Floor plate of a benchtop dispenser. It ties stage, lift and electrics to the cast frame and earths them. Indoors; 100 a year. Datum: the frame's middle and front face; x right, y back.

- Legs: M6 countersunk screws from below, (±248.5, 55/75), through the legs' floors, which begin at y 43; the openings from behind are 30 wide, 9 high. The legs take up x ±216 to ±281, back to y 88.
- Rear feet, M6 studs: (±222, 322).
- Stage, pushed against 4 mm dowels at y 90: x −182/184; M5 from below, y 104/156/208.
- Lift, 3.5 kg centred at (−21.5, −111), hung underneath: M5, x −35.5/−7.5, y 52/89; cables pass at (−21.5, 71), 16 mm.
- Covers: M4 from below, (±150, 50.1); M4 from behind, x ±190, y 340.4. Their insides lie at y 38 in front, and at x ±270, ±256 and ±236 at y 90, 220 and 334.
- Panel, M4: x −145/−45/145, y 323.5.
- Supply, M4: (−201, 270), (−29, 300); screw heads protrude below it at x −173.5/−56.5, y 231.5/308.5.
- Controller, M3: x 30/120/210, y 236/312.
- Earth, M4: (2, 300).

Nearly everything here is a hole in one plane, so the piece is a flat plate of 6061, cut by laser. The smaller holes are drilled and tapped in a jig.

It is 8 mm thick. That passes the 9 mm openings, gives the lift's M5 screws 8 mm of thread and leaves 2 mm of metal on each side of the M4 threads in the rear edge.

Two ears, 28 mm wide, lie in the legs. The overhanging lift loads them with 3.5 × 9.81 × 0.186 = 6.4 N m at their rear screws. Through those holes that is about 14 MPa, far below the alloy's yield.

Two tails, 24 mm wide, reach back to the rear cover's screws, so the rest of the plate can end sooner. The two dowels stand in reamed holes and square the stage as it is pushed up to them. Four 10 mm holes clear the supply's screw heads. The plate stays bare, because paint or anodising would insulate the earth.

The model, in OpenSCAD:

```openscad
// Chassis.

$fn = 96;
eps = 0.01;

SIDES = [-1, 1];
PITCH_4 = 0.7;
CLEAR_4 = 4.5;
CLEAR_5 = 5.5;
LEAD_IN = 0.4;  // chamfer at the mouth of a seat
FIT = 0.02;  // a dowel's hole is reamed this much under, to grip it
ARCH_HALF = 281;
GATE_HALF = 216;
LEG_X = (ARCH_HALF + GATE_HALF) / 2;
REAR_FEET = [for (s = SIDES) [s * 222, 322]];
CHASSIS_Z = 20;
CHASSIS_T = 8;
CHASSIS_EDGE = [[205, 40], [205, 90], [267, 90], [255, 220], [235, 334]];  // right half
CORNER_R = 5;
EAR_W = 28;  // the chassis lies on the floor of each leg
EAR_Y = 44;
EAR_SCREWS = [for (s = SIDES, y = [55, 75]) [s * LEG_X, y]];
TAIL_W = 24;  // two tails reach back to the rear cover
TAIL_Y = 340.4;
TAIL_R = 2;
TAIL_SCREWS = [for (s = SIDES) [s * 190, CHASSIS_Z + CHASSIS_T / 2]];  // x, z
COVER_WALL = 3;
FASCIA_Y = 35;
BLOCK_HALF = 12;
BOND = 0.12;
HEAD = [-21.5, -111];
NEST_X = 151;
X_RANGE = [-300, 0];
X_SCREW_Y = 156;
STAGE_D = 128;
CHEEK_T = 10;
X_BLOCK_L = 40;
BUFFER_H = 8;
STAGE_X = NEST_X + X_RANGE[0] / 2;
STAGE_HALF = -X_RANGE[0] / 2 + X_BLOCK_L / 2 + BUFFER_H + CHEEK_T;
CHEEK_SCREWS = [-52, 0, 52];
TONGUE_SCREWS = [for (s = SIDES, y = [163, 200]) [s * 14, y]];
LIFT_WAY = [35, 182];
LIFT_WAY_D = 16;
PANEL_Y = 334;
PANEL_SCREWS = [for (x = [-145, -45, 145]) [x, PANEL_Y - 10.5]];
SUPPLY = [-115, 270];
SUPPLY_HOLES = [for (s = SIDES, t = SIDES) [s * 58.5, t * 38.5]];
SUPPLY_PLATE_SCREWS = [[-86, 0], [86, 30]];
EARTH = [2, 300];
CONTROLLER = [120, 281];
CONTROLLER_HOLES = [for (x = [-90, 0, 90], y = [-45, 31]) [x, y]];

FASCIA_BLOCKS = [for (s = SIDES) [s * 150, FASCIA_Y + COVER_WALL + BOND + BLOCK_HALF]];
CHEEK_X = [for (s = SIDES) STAGE_X + s * (STAGE_HALF - CHEEK_T / 2)];
CHEEK_FEET = [for (x = CHEEK_X, y = CHEEK_SCREWS) [x, X_SCREW_Y + y]];
STAGE_PINS = [for (x = CHEEK_X) [x, X_SCREW_Y - STAGE_D / 2 - 2]];  // the stage is pushed up to two dowels, which square it

function moved(points, by) = [for (p = points) p + by];

module holes(points, d) {
    for (p = points) translate(p) circle(d = d);
}

// A tongue towards the front, with its two front corners rounded.
module tongue(x0, x1, y0, y1, r) {
    hull() {
        for (x = [x0 + r, x1 - r]) translate([x, y0 + r]) circle(r);
        translate([x0, y1 - 1]) square([x1 - x0, 1]);
    }
}

module body() {
    side = CHASSIS_EDGE[3];
    rear = CHASSIS_EDGE[4];
    turn = atan2(rear.y - side.y, side.x - rear.x);
    hull() {
        for (s = SIDES)
            translate([s * (rear.x - CORNER_R * tan(turn / 2)), rear.y - CORNER_R])
                circle(CORNER_R);
        polygon([
            CHASSIS_EDGE[2],
            side,
            [-side.x, side.y],
            [-CHASSIS_EDGE[2].x, CHASSIS_EDGE[2].y]
        ]);
    }
    tongue(-CHASSIS_EDGE[0].x, CHASSIS_EDGE[0].x, CHASSIS_EDGE[0].y, 100, CORNER_R);
}

module plate() {
    difference() {
        union() {
            body();
            for (s = SIDES)
                tongue(s * LEG_X - EAR_W / 2, s * LEG_X + EAR_W / 2, EAR_Y, 100, CORNER_R);
            for (p = TAIL_SCREWS)
                translate([p.x - TAIL_W / 2 + TAIL_R, 300 + TAIL_R])
                    offset(r = TAIL_R)
                        square([TAIL_W - 2 * TAIL_R, TAIL_Y - 300 - 2 * TAIL_R]);
        }
        holes([[HEAD.x, HEAD.y + LIFT_WAY[1]]], LIFT_WAY_D);
        holes(moved(SUPPLY_HOLES, SUPPLY), 10);  // for the heads of the supply's screws
        holes(concat(EAR_SCREWS, REAR_FEET), 6);
        holes(moved(TONGUE_SCREWS, HEAD), 5);
        holes(concat(PANEL_SCREWS, moved(SUPPLY_PLATE_SCREWS, SUPPLY), [EARTH]), 4);
        holes(moved(CONTROLLER_HOLES, CONTROLLER), 3);
        holes(CHEEK_FEET, CLEAR_5);
        holes(FASCIA_BLOCKS, CLEAR_4);
    }
}

// A dowel's hole through the plate, with a lead-in chamfer at the top.
module pin_hole(d) {
    r = d / 2;
    rotate_extrude()
        polygon([
            [0, -eps],
            [r, -eps],
            [r, CHASSIS_T - LEAD_IN],
            [r + LEAD_IN + eps, CHASSIS_T + eps],
            [0, CHASSIS_T + eps]
        ]);
}

// A blind thread from the rear, drilled three pitches deeper.
module tapped(d, pitch, depth) {
    translate([0, eps, 0]) rotate([90, 0, 0]) {
        cylinder(d = d, h = depth + eps);
        cylinder(d = d - pitch, h = depth + 3 * pitch + eps);
    }
}

difference() {
    linear_extrude(CHASSIS_T) plate();
    for (p = STAGE_PINS) translate(p) pin_hole(4 - FIT);
    for (p = TAIL_SCREWS)
        translate([p[0], TAIL_Y, p[1] - CHASSIS_Z]) tapped(4, PITCH_4, 9);
}
```
